We need a folding blade for a two-bladed, 762 mm drone propeller that turns clockwise seen from above. Quantity: 1,600 a year.

The blade swings on an upright pivot 31 mm from the rotor's axis. A bronze bush, 13 mm outside and 10 mm long, is bonded into it. Washers above and below leave 11 mm of height at the pivot. To fold, it swings at least 85 degrees to either side from straight out. Screw heads of 7 mm diameter stand in its way, 11 mm out from the rotor's axis toward the pivot and 11 mm to each side.

Each pair of blades lifts 86 N at 3,200 rpm in hover and 157 N at 4,260 rpm, the highest speed. Grit, pesticide and washing are daily business. Blades are swapped in the field, so they must all come out alike.

At 4,260 rpm a blade of about 70 g, with its mass centred some 0.15 m out, pulls with 2.1 kN. It has to be light and strong at the eye, and 1,600 must be alike. I mould it in glass-filled nylon.

It reaches 350 mm from the pivot. The chord is widest, 61 mm, at 105 mm out, and the pitch falls from 20 degrees there to 9 at the tip. The underside is flat across the chord, and from 105 mm outward the edges are 1 mm thick with draft, so it leaves a simple mould.

The eye is 32 mm wide and 11 high, narrow enough to swing about 93 degrees before it meets a screw head. Solid, it would cool slowly and sink. I core it from below under a 3 mm skin, which leaves two nested straps, 3.7 mm thick, round the bush and out along the neck. Across the eye about 174 mm² remain, so the pull gives 12 MPa on average.

The part in build123d (millimetres):

```python
"""Blade clockwise."""

import functools
import math
from build123d import *

LEAD = 0.5
DRAFT = 1
PIVOT_R = 31
PIVOT_D = 10
PROP_D = 762
ROOT_R = 16
ROOT_T = 11
ROOT_L = 18
BLADE_EDGE = 1
BLADE_BUSH, BLADE_BUSH_PLAY = (PIVOT_D, 13, 10), 0.1  # bore, outside, length
ROOT_WALL, ROOT_SKIN, ROOT_FRONT, ROOT_GROOVE_END, ROOT_POCKET_END = 3.7, 3, 2, 64, 70  # root and neck are cored out from below
BLADE_ROWS = (  # from the pivot: leading edge, trailing edge, twist, thickness, thickness at the edges, rise
    (ROOT_L, ROOT_R, -ROOT_R, 0, ROOT_T, ROOT_T, 0), (45, 16, -18, 9, 8, 4.5, 1.5), (75, 21, -27, 18, 4.7, 1.5, 2.5),
    (105, 24, -37, 20, 4.4, BLADE_EDGE, 3), (160, 22, -32, 17, 4.2, BLADE_EDGE, 3), (225, 18, -24, 13.5, 3.6, BLADE_EDGE, 3),
    (290, 13, -16, 11, 2.8, BLADE_EDGE, 3), (332, 9, -11, 10, 2.2, BLADE_EDGE, 3), (PROP_D / 2 - PIVOT_R, 4, -6, 9, 1.7, BLADE_EDGE, 3))
UP = Vector(0, 0, 1)
ON = (Align.CENTER, Align.CENTER, Align.MIN)


def core_holes(points, d, high):
    """Moulded holes up from z = 0, drafted down to d at their far ends."""
    with Locations(*points):
        Cone(d / 2 + high * math.tan(math.radians(0.6 * DRAFT)), d / 2, high, align=ON, mode=Mode.SUBTRACT)


def blade_section(x, lead, trail, twist, thick, edge, rise):
    """A flat-bottomed aerofoil, thickest at a third of its chord, whose blunt edges have draft."""
    under = lambda y: rise + y * math.tan(math.radians(twist))
    lean = edge * math.tan(math.radians(DRAFT))
    back = []
    for along, swell in ((0, 0), (0.1, 0.6), (0.33, 1), (0.66, 0.68), (1, 0)):
        y = lead - lean + (trail - lead + 2 * lean) * along
        back.append(Vector(x, y, under(y) + edge + (thick - edge) * swell))
    corners = [back[-1], Vector(x, trail, under(trail)), Vector(x, lead, under(lead)), back[0]]
    return Face(Wire([Edge.make_spline(back, parameters=[0, 0.12, 0.35, 0.67, 1]), *[Edge.make_line(a, b) for a, b in zip(corners, corners[1:])]]))


def root_core_sketch():
    """A hairpin groove and a pocket: they leave two nested straps that run round the bush and out along the neck."""
    bush = BLADE_BUSH[1] / 2
    inner, outer = bush + ROOT_WALL, ROOT_R - ROOT_WALL
    with BuildSketch() as core:
        with Locations((ROOT_POCKET_END / 2 - bush / 2, 0)):
            SlotCenterToCenter(ROOT_POCKET_END - bush, 2 * bush)
        Circle(bush + ROOT_FRONT, mode=Mode.SUBTRACT)
        fillet(core.vertices().group_by(Axis.X)[0], LEAD)
        with BuildLine():
            middle = (inner + outer) / 2
            CenterArc((0, 0), middle, 90, 180)
            for side in (1, -1):
                Line((0, side * middle), (ROOT_GROOVE_END, side * middle))
            offset(amount=(outer - inner) / 2)
        make_face()
    return core.sketch


@functools.cache
def make_blade_anticlockwise():
    with BuildPart() as blade:
        with BuildSketch():
            Circle(ROOT_R)
            Rectangle(2 * ROOT_L, 2 * ROOT_R, align=(Align.MIN, Align.CENTER))
        extrude(amount=ROOT_T, taper=DRAFT)
        split(bisect_by=Plane.YZ.offset(ROOT_L), keep=Keep.BOTTOM)
        loft([blade_section(*row) for row in BLADE_ROWS])
        under_skin = Pos(0, 0, -ROOT_SKIN) * blade.part
        with BuildPart(mode=Mode.SUBTRACT):
            extrude(Pos(0, 0, -ROOT_SKIN) * root_core_sketch(), 2 * ROOT_T, dir=UP, taper=0.6 * DRAFT)
            add(under_skin, mode=Mode.INTERSECT)
        core_holes([(0, 0)], BLADE_BUSH[1] + BLADE_BUSH_PLAY, ROOT_T)
    return blade.part


with BuildPart() as blade:
    mirror(make_blade_anticlockwise(), Plane.XZ)

result = blade.part
```
